We need a cover for the servo motor that lies on the robot's shoulder axis, to keep spatter and dust off it. Take the motor's axis as datum, with y = 0 at the rim of the shoulder casting, y outward, x forward and z up.

The casting's rim runs from x −106 to 98 and z −142 to 106, with its lower front corner cut away through (14, −142), (60, −93) and (98, −35). The motor is 100 mm square and ends at y = 179. Its plugs stand 78 above the axis. Two cables come in from the rear at y 25 to 40, z 30 to 48.

Two posts with M5 threads end at y = 185, at (58, 66) and (0, −76). A deck with its top at z = −93 fills the space behind x = −48. A wire spool's case hangs from y = 204 outward and reaches forward to x = 13. Three M10 screws hold its bracket to the side of the deck.

The cover carries only itself. It comes off for service. Yearly need: 400.

A deep, light shell that follows the casting's rim is a moulding job. I use ABS with a 3 mm wall and 2.1° of draft, drawn straight off along y.

The shell starts 1 mm from the casting and its inner face rests on the two posts at y = 185. So the screws clamp the cover to the posts and never bend it against the rim. That leaves 6 mm behind the motor. The outer face at 188 stays 16 mm short of the spool's case. The cover must travel 178 mm to clear the motor, so for service the spool's bracket comes off first, with the case on it.

The lower rear corner steps up to z = −90, which clears the deck by 3 mm. The cable opening is a slot in the rear wall, 83 mm deep and open to the rim. It narrows from 58 to 46 mm as it goes in, so the two mould halves form it without a side core. The face meets the walls with a 15 mm radius outside and 12 inside, which keeps the wall even round the edge.

The part in build123d (millimetres):

```python
"""Shoulder cover. The motor's axis lies at x = 150, z = 450 here; y is as in the brief."""

import math
from collections import namedtuple
from build123d import *

SHOULDER_AHEAD, SHOULDER_HEIGHT = 150, 450
J2_AT = (SHOULDER_AHEAD, SHOULDER_HEIGHT)
STOCK = 3
LEAD_IN = 0.5
CLEAR = {3: 3.4, 4: 4.5, 5: 5.5, 6: 6.6, 8: 9, 10: 11, 12: 13.5, 16: 18}
CUT = Mode.SUBTRACT
Facing = namedtuple("Facing", "side level u0 u1 v0 v1 wall", defaults=("v0",))  # open on all sides but the wall's
Pocket = namedtuple("Pocket", "side top level u0 u1 v0 v1 r", defaults=(10.5,))
Bore = namedtuple("Bore", "side top level d at fit", defaults=((0, 0), False))
Groove = namedtuple("Groove", "side top level d at", defaults=((0, 0),))  # in a bore
Holes = namedtuple("Holes", "side top spots d depth kind through pitch", defaults=("drill", True, 0))


def point(side, level, u=0, v=0):
    return Vector({"X": (level, u, v), "Y": (u, level, v), "Z": (u, v, level)}[side[-1]])


def sign(side):
    return -1 if side[0] == "-" else 1


def seat(side, level, u=0, v=0, turn=0):
    """A place on a face: z looks out of the face, x runs along u."""
    return Plane(point(side, level, u, v), point(side, 0, 1, 0), point(side, sign(side))).location * Rot(0, 0, turn)


def oblong(u0, u1, v0, v1, r=0):
    return [(u0, v0, r), (u1, v0, r), (u1, v1, r), (u0, v1, r)]


def corner_ways(corners):
    """Each corner with its radius, and the ways in and out of it."""
    spots = [Vector(c[0], c[1]) for c in corners]
    for k, c in enumerate(corners):
        yield spots[k], c[2] if len(c) > 2 else 0, (spots[k] - spots[k - 1]).normalized(), (spots[(k + 1) % len(spots)] - spots[k]).normalized()


def inset(corners, wall):
    """An anticlockwise outline, moved in by a wall."""
    moved = []
    for p, r, a, b in corner_ways(corners):
        q = p + Vector(-a.Y - b.Y, a.X + b.X) * (wall / (1 + a.dot(b)))
        moved.append((q.X, q.Y, r and max(r - math.copysign(wall, a.cross(b).Z), 1)))
    return moved


def outline(plane, corners):
    """The sketch of a polygon (u, v) or (u, v, corner radius)."""
    turns = []
    for p, r, a, b in corner_ways(corners):
        half = math.radians(a.get_angle(b)) / 2
        middle = p + (b - a).normalized() * (r / math.cos(half) - r) if r else p
        turns.append((p - a * r * math.tan(half), middle, p + b * r * math.tan(half)))
    with BuildSketch(plane) as sketch:
        with BuildLine():
            for before, turn in zip(turns[-1:] + turns, turns):
                if (turn[0] - before[2]).length > 1e-6:
                    Line(before[2], turn[0])
                if (turn[2] - turn[0]).length > 1e-6:
                    ThreePointArc(*turn)
        make_face()
    return sketch.sketch


def slab(axis, corners, start, end, draft=0, mode=Mode.ADD):
    """An outline extruded along an axis from one level to another."""
    way = point(axis, math.copysign(1, end - start))
    face = outline(Plane(point(axis, start), point(axis, 0, 1, 0), point(axis, -1 if axis == "Y" else 1)), corners).face()
    extrude(face if face.normal_at().dot(way) > 0 else -face, abs(end - start), taper=draft, mode=mode)


def spun(axis, corners, at=(0, 0), mode=Mode.ADD):
    """A section (radius, level) revolved about an axis."""
    centre, across, along = point(axis, 0, *at), point(axis, 0, 1, 0), point(axis, 1)
    revolve(outline(Plane(centre, across, across.cross(along)), corners), Axis(centre, along), mode=mode)


def rod(axis, d, start, end, at=(0, 0), draft=0, mode=Mode.ADD):
    tip = d / 2 - abs(end - start) * math.tan(math.radians(draft))
    spun(axis, [(0, start), (d / 2, start), (tip, end), (0, end)], at, mode)


def hole_section(h):
    """Half the section of one hole, down from its mouth."""
    r = h.d / 2
    if h.kind == "sunk":
        return [(0, 0), (r, 0), (r, -h.depth), (0, -h.depth - 0.6 * r)]
    if h.through or h.kind == "flat":
        return [(0, 0), (r, 0), (r, -h.depth), (0, -h.depth)]
    if h.kind == "drill":
        return [(0, 0), (r, 0), (r, -h.depth), (0, -h.depth - r * math.tan(math.radians(20)))]
    core, deep = (r - h.pitch / 2, h.depth + 2.5 * h.pitch) if h.kind == "tap" else (r - 0.1, h.depth + 1)
    return [(0, 0), (r, 0), (r, -h.depth), (core, -h.depth), (core, -deep), (0, -deep - core * math.tan(math.radians(20)))]


def machine(cuts):
    """Cuts faces, pockets, bores and holes into the part that is being built."""
    for c in cuts:
        axis, out = c.side[-1], sign(c.side)
        if isinstance(c, Facing):
            slab(axis, oblong(c.u0, c.u1, c.v0, c.v1), c.level, c.level + out * 3 * STOCK, mode=CUT)
        elif isinstance(c, Pocket):
            slab(axis, oblong(c.u0, c.u1, c.v0, c.v1, c.r), c.level, c.top, mode=CUT)
        elif isinstance(c, Groove):
            rod(axis, c.d, c.top, c.level, c.at, mode=CUT)
        elif isinstance(c, Bore):
            mouth = [(c.d / 2, c.top - out * LEAD_IN), (c.d / 2 + LEAD_IN, c.top)] if c.fit else [(c.d / 2, c.top)]
            spun(axis, [(0, c.level), (c.d / 2, c.level), *mouth, (0, c.top)], c.at, CUT)
        else:
            hole = revolve(outline(Plane.XZ, hole_section(c)), Axis.Z, mode=Mode.PRIVATE)
            with Locations(*[seat(c.side, c.top, *spot) for spot in c.spots]):
                add(hole, mode=CUT)


def around(at, spots):
    return [(at[0] + u, at[1] + v) for u, v in spots]


SHOULDER_TOP = 556
SHOULDER_BACK = 44
SHOULDER_FRONT = [(164, 308, 30), (210, 357, 60), (248, 415, 60), (248, SHOULDER_TOP, 34), (SHOULDER_BACK, SHOULDER_TOP, 34)]
SHOULDER = [(SHOULDER_BACK, 360, 24), (106, 360, 10), (106, 308, 24), *SHOULDER_FRONT]
SHOULDER_PILLARS = around(J2_AT, [(58, 66), (0, -76)])
COVER_WALL, COVER_GAP, SHOULDER_COVER_FACE = 3, 1, 188


def shoulder_cover_body(wall=0):
    with BuildPart() as body:
        slab("Y", inset(SHOULDER, wall), COVER_GAP, SHOULDER_COVER_FACE - wall, 2.1)
        fillet(body.edges().group_by(Axis.Y)[-1], 15 - wall)
    return body.part


with BuildPart() as cover:
    add(shoulder_cover_body())
    add(shoulder_cover_body(COVER_WALL), mode=CUT)
    slab("X", [(0, 462), (84, 468, 12), (84, 514, 12), (0, 520)], SHOULDER_BACK - 5, SHOULDER_BACK + 15, mode=CUT)  # cable way
    machine([Holes("+Y", SHOULDER_COVER_FACE, SHOULDER_PILLARS, CLEAR[5], COVER_WALL)])

result = cover.part
```
